The operator sets the sealing temperature with this part, turning a thermostat through 270°. Distances run forward from the front plate's surface.

The thermostat's shaft is 6 mm in diameter, with a flat 1.6 mm from its axis, and ends at 18 mm. The flat is on the side opposite to where the pointer must show. Round the shaft are a 10 mm threaded neck that ends at 6 mm and a nut, 16 mm across flats, that ends at 5 mm. Scale marks begin at a radius of 18.5 mm and must stay visible.

A bright metal disc, 18 mm across and 0.5 mm thick, will be glued to the front. The part must not slip on the shaft or come off in use. It sits over a mains control, so it must not feed a flame. Quantity: 2,000 a year.

A mains control behind it calls for a flame-retardant plastic, so the knob is injection moulded in PC-ABS V0.

Its skirt is 35 mm across and ends 1 mm short of the scale; a raised pointer on it leads the eye to the marks. The grip above is about 24 mm across. The knob is 19 mm high and stands 1.5 mm off the plate; the heights below are counted from its rim.

Inside it is hollow, with walls near 2 mm, and opens towards the plate so that the core draws out. For this the pointer is cut off inside the skirt's wall: carried straight down to the level of its tip, it would stand up to 1.9 mm into the hollow, with sides that lean 1° the wrong way and catch on the core. The space clears the nut. The hub starts 5.5 mm up, 1 mm above the threaded neck.

The hub's bore is 6.4 mm at its mouth, narrows slightly with the draft and has a flat to match the shaft. It ends 16.5 mm up, just where the shaft ends. An M3 set screw, 11 mm up, presses on the flat and keeps the knob on. A recess in the front takes the disc flush.

CAD program (OpenSCAD, mm):

```openscad
// Knob. Z runs forward from its rim, which is 1.5 mm in front of the plate; the pointer is towards +Y.

$fn = 96;

DRAFT = 0.5;
KNOB_D = 35;
KNOB_H = 19;
CAP_D = 18;
CAP_T = 0.5;
KNOB_SET = 11;  // set screw under the knob
KNOB_FLAT = 1.6;

r = KNOB_D / 2;
eps = 0.01;

// arc points that round corner p, on the way from a to b
function fillet(a, p, b, radius, steps = 16) =
    let (
        u = (a - p) / norm(a - p),
        v = (b - p) / norm(b - p),
        half = acos(u * v) / 2,
        c = p + (u + v) / norm(u + v) * radius / sin(half),
        q = p + u * radius / tan(half) - c,
        start = atan2(q[1], q[0]),
        sweep = -sign(cross(u, v)) * (180 - 2 * half)
    )
    [for (i = [0 : steps])
        let (t = start + sweep * i / steps)
        c + radius * [cos(t), sin(t)]];

// extrudes a convex outline that narrows by taper degrees
module drafted(h, taper) {
    hull() {
        linear_extrude(eps) children();
        translate([0, 0, h - eps])
            linear_extrude(eps) offset(delta = -h * tan(taper)) children();
    }
}

module body() {
    hub_bottom = [5.6, 5.5];
    hub_top = [5.8, KNOB_H - 2.5];
    wall_top = [9.8, KNOB_H - 2.5];
    wall_bottom = [10.3, 5.3];

    rotate_extrude()
        polygon([
            [r, 0], [r - 0.1, 2.5], [12.3, 6.5], [11.7, KNOB_H - 1], [10.7, KNOB_H], [CAP_D / 2 + 0.2, KNOB_H],
            [CAP_D / 2 + 0.1, KNOB_H - CAP_T], [0, KNOB_H - CAP_T], [0, 5.5], hub_bottom,
            each fillet(hub_bottom, hub_top, wall_top, 0.8),
            each fillet(hub_top, wall_top, wall_bottom, 0.8),
            wall_bottom, [r - 2, 1.3], [r - 1.9, 0],
        ]);
}

// pointer, cut off 1 mm above the skirt's inner face to keep the hollow clear for the core
module under_pointer() {
    translate([0, 0, 2.3])
        cylinder(h = 4, r1 = r - 2, r2 = 10.3);
}

module pointer() {
    difference() {
        translate([0, 0, 2.5])
            drafted(4.2, 1)
                polygon([[-1.8, 11.5], [1.8, 11.5], [0, r - 0.5]]);
        under_pointer();
    }
}

// for a 6 mm thermostat shaft with a flat
flat_y = -KNOB_FLAT - 0.2;

module shaft() {
    translate([0, 0, 5.5 - eps])
        drafted(KNOB_H - 8 + eps, DRAFT + 0.1)
            intersection() {
                circle(r = 3.2);
                translate([-4, flat_y]) square(8);
            }
}

module set_screw() {
    translate([0, 0, KNOB_SET])
        rotate([90, 0, 0])
            cylinder(h = r, d = 3);
}

difference() {
    union() {
        body();
        pointer();
    }
    shaft();
    set_screw();
}
```
